This is the last belt wheel in the rotation drive of a wafer robot, turning a hollow shaft at 4.09:1 from a 22-tooth AT3 pinion through a belt 10 mm wide, with 8 N m at peak and 12 N m in a crash. Measured from the shaft's lower end, the belt's centre is 3.5 mm below and the lower bearing's inner ring, which has to be clamped upward, is 21 mm above; the shaft is 40 mm outside with six M3 threads on a 34 mm circle. A rotary joint with a 24 mm body passes up through the middle and hangs from a 59 mm flange by three M3 screws on a 52 mm circle. Make 200 a year for clean-room use.

The ratio asks for 22 × 4.09 = 90 teeth, which makes the rim 85.5 mm across. The pulley is turned from 6061-T6, its teeth are milled, and it is hard anodised against belt wear. The toothed face is 11 mm wide for the 10 mm belt, with a 1 mm flange below.

A sleeve reaches up round the shaft and bears on the inner ring. The web stops 0.5 mm short of the shaft's end, so the six screws clamp the bearings. At about 1 kN a screw and a friction of 0.15, the sleeve's end holds 6,000 × 0.15 × 0.021 = 19 N m, above the crash torque.

A dish 68 mm wide and 4 mm deep takes the joint's flange. The shaft screws are sunk 3.2 mm below its floor, so the flange lies flat over their heads.

The part in build123d (millimetres):

```python
"""Rotation pulley. Its lower face is z = 0, 10 below the shaft's lower end. CARRIAGE_Z, TURN_PULLEY_Z and SHAFT_Z are heights in the robot: of the lower bearing's inner ring, of this face and of the shaft's lower end."""

import math
from collections import namedtuple
from build123d import *

FIT = 0.03  # play of a pilot in its seat
NIP = 0.5  # the web stops so far short of the shaft's end, so that the screws clamp the bearings' inner rings and not the shaft
EDGE, LEAD_IN = 0.4, 0.3  # chamfers of turned edges, and at the mouths of bored and reamed seats
CARRIAGE_Z = 66
TURN_TEETH = 90
TURN_PULLEY_Z = 35
SHAFT_Z = 45
JOINT_D = 24
JOINT_PCD = 52
PITCH = {2: 0.4, 2.5: 0.45, 3: 0.5, 4: 0.7, 5: 0.8}
CLEARANCE = {2: 2.4, 2.5: 2.9, 3: 3.4, 4: 4.5, 5: 5.5}
COUNTERBORE = {2.5: 5, 3: 6, 4: 8, 5: 10}
SUNK_HEAD = 2.24
BEARINGS = {"688": (8, 16, 5), "698": (8, 19, 6), "6900": (10, 22, 6), "7900": (10, 22, 6), "71802": (15, 24, 5), "71804": (20, 32, 7), "71808": (40, 52, 7)}
Teeth = namedtuple("Teeth", "name line back mouth flank floor_r tip_r tooth")
AT3 = Teeth("AT3", 0.205, 0.6, 2.53, 25, 1, 0.25, [(1.265, 0), (0.9, 0.78), (0.5, 1.1)])  # zero gap: the tooth bears on both flanks. The floor is rounded below it
BELT_PITCH = 3
WIDE_FACE = 11
BELT_FLANGE_T = 1
BELT_FLANGE_RISE = 1.8


def polar(r, angle, centre=(0, 0)):
    return centre[0] + r * math.cos(math.radians(angle)), centre[1] + r * math.sin(math.radians(angle))


def ring_of(pcd, count, start=0, centre=(0, 0)):
    return [polar(pcd / 2, start + 360 * k / count, centre) for k in range(count)]


def under(z, points):
    return [Pos(x, y, z) * Rot(180, 0, 0) for x, y in points]


Holes = namedtuple("Holes", "kind places d depth through m sunk pitch", defaults=(True, 0, 0, 0))


def tapped(places, m, depth, through=False, pitch=0):
    return Holes("tapped", places, m, depth, through, m, 0, pitch or PITCH[m])


def counterbored(places, m, depth, sunk, d=0):
    return Holes("counterbored", places, d or CLEARANCE[m], depth, True, m, sunk)


def pilot_size(holes):
    """Diameter and full depth of the drill that opens a hole."""
    if holes.kind == "tapped":
        return round((holes.d - holes.pitch) * 20 + 0.01) / 20, holes.depth + 2 * holes.pitch * (not holes.through)
    if holes.kind == "reamed":
        return round((holes.d - 0.2) * 20) / 20, holes.depth + 0.6 * (not holes.through)
    return holes.d, holes.depth


def hole_shape(holes):
    r, depth = holes.d / 2, holes.depth
    rim = [(r, 0), (r, -depth)]
    if holes.kind == "counterbored":
        rim[:1] = [(COUNTERBORE[holes.m] / 2, 0), (COUNTERBORE[holes.m] / 2, -holes.sunk), (r, -holes.sunk)]
    if holes.kind == "reamed":
        rim[:1] = [(r + LEAD_IN, 0), (r, -LEAD_IN)]
    if holes.kind == "countersunk":
        mouth = SUNK_HEAD * holes.m / 2 + holes.sunk
        rim[:1] = [(mouth, 0), (r, r - mouth)]
    if not holes.through:
        d, depth = pilot_size(holes)
        if d < holes.d:
            rim += [(d / 2, -holes.depth), (d / 2, -depth)]
        depth += d / 2 / math.tan(math.radians(59))
    return Solid.revolve(Face(Wire.make_polygon([(x, 0, z) for x, z in [(0, 0), *rim, (0, -depth)]])), 360, Axis.Z)


def drill(holes):
    """Cuts a piece's table of holes."""
    for group in holes.values():
        with Locations(*group.places):
            add(hole_shape(group), mode=Mode.SUBTRACT)


def lathe_section(outside, inside=(), edge=EDGE, start=0):
    """Half section of a turned piece from its steps (diameter, z where it ends), with every outer corner chamfered."""
    def side(steps):
        return [(d / 2, z) for (d, end), begin in zip(steps, [start] + [z for _, z in steps]) for z in (begin, end)]

    points = side(outside) + side(inside or [(0, outside[-1][1])])[::-1]
    section = []
    for a, b, c in zip(points[-1:] + points, points, points[1:] + points[:1]):
        before, after = Vector(*b) - Vector(*a), Vector(*c) - Vector(*b)
        cut = min(edge, 0.3 * before.length, 0.3 * after.length) if b[0] and before.cross(after).Z > 0 else 0
        section += [Vector(*b) - before.normalized() * cut, Vector(*b) + after.normalized() * cut] if cut else [Vector(*b)]
    return Face(Wire.make_polygon([(p.X, 0, p.Y) for p in section]))


def pitch_r(teeth):
    return teeth * BELT_PITCH / (2 * math.pi)


def rim_d(teeth, form=AT3):
    return 2 * (pitch_r(teeth) - form.line)


def flange_d(teeth, form=AT3):
    return round(rim_d(teeth, form) + 2 * BELT_FLANGE_RISE, 1)


def gap_centres(teeth, form):
    """For a gap on the x axis: the centres of its floor and of one tip radius, and the normal of the flank between them."""
    rim, flank = rim_d(teeth, form) / 2, math.radians(form.flank)
    along, normal = Vector(math.cos(flank), math.sin(flank)), Vector(-math.sin(flank), math.cos(flank))
    mouth = Vector(*polar(rim, math.degrees(form.mouth / 2 / pitch_r(teeth))))
    floor = Vector(mouth.X - mouth.Y / math.tan(flank) + form.floor_r / math.sin(flank), 0)
    foot, tip_circle = floor + normal * (form.floor_r + form.tip_r), rim - form.tip_r + 0.02
    return floor, foot + along * (math.sqrt(tip_circle ** 2 - foot.dot(normal) ** 2) - foot.dot(along)), normal


def grooves(teeth, z, phase=0, form=AT3):
    """The tooth gaps of a pulley, as a sketch at height z."""
    floor, tip, normal = gap_centres(teeth, form)
    side = [floor + normal * form.floor_r, tip - normal * form.tip_r, tip + tip.normalized() * form.tip_r, tip + tip.normalized()]
    with BuildSketch() as gap:
        with BuildLine():
            Line(side[0], side[1])
            RadiusArc(side[1], side[2], -form.tip_r)
            Polyline(side[2], side[3], (side[3].X, 0))
            mirror(about=Plane.XZ)
            ThreePointArc(side[0], floor - (form.floor_r, 0), (side[0].X, -side[0].Y))
        make_face()
    with BuildSketch(Plane.XY.offset(z)) as gaps:
        with PolarLocations(0, teeth, phase):
            add(gap.sketch)
    return gaps.sketch


SHAFT_END_SCREWS = ring_of(34, 6)
JOINT_SCREWS = ring_of(JOINT_PCD, 3, 30)
TURN_PULLEY_H, TURN_PULLEY_WEB, TURN_PULLEY_RIM = CARRIAGE_Z - TURN_PULLEY_Z, SHAFT_Z - TURN_PULLEY_Z - NIP, BELT_FLANGE_T + WIDE_FACE
TURN_PULLEY_DISH, TURN_PULLEY_DISH_D = 4, 68
TURN_PULLEY_HOLES = {
    "shaft": counterbored(under(TURN_PULLEY_DISH, SHAFT_END_SCREWS), 3, TURN_PULLEY_WEB - TURN_PULLEY_DISH, 3.2),
    "rotary joint": tapped(under(TURN_PULLEY_DISH, JOINT_SCREWS), 3, TURN_PULLEY_RIM - TURN_PULLEY_DISH, True),
}
holes = TURN_PULLEY_HOLES
toothed = True

bore = BEARINGS["71808"][0]
with BuildPart() as pulley:
    revolve(lathe_section([(flange_d(TURN_TEETH), BELT_FLANGE_T), (rim_d(TURN_TEETH), TURN_PULLEY_RIM), (bore + 7, TURN_PULLEY_H - 2), (bore + 3.5, TURN_PULLEY_H)],
                          [(TURN_PULLEY_DISH_D, TURN_PULLEY_DISH), (JOINT_D + 0.05, TURN_PULLEY_WEB), (bore + FIT, TURN_PULLEY_H)], 0.3), Axis.Z)
    if toothed:
        extrude(grooves(TURN_TEETH, BELT_FLANGE_T), WIDE_FACE, mode=Mode.SUBTRACT)
    drill(holes)

result = pulley.part
```
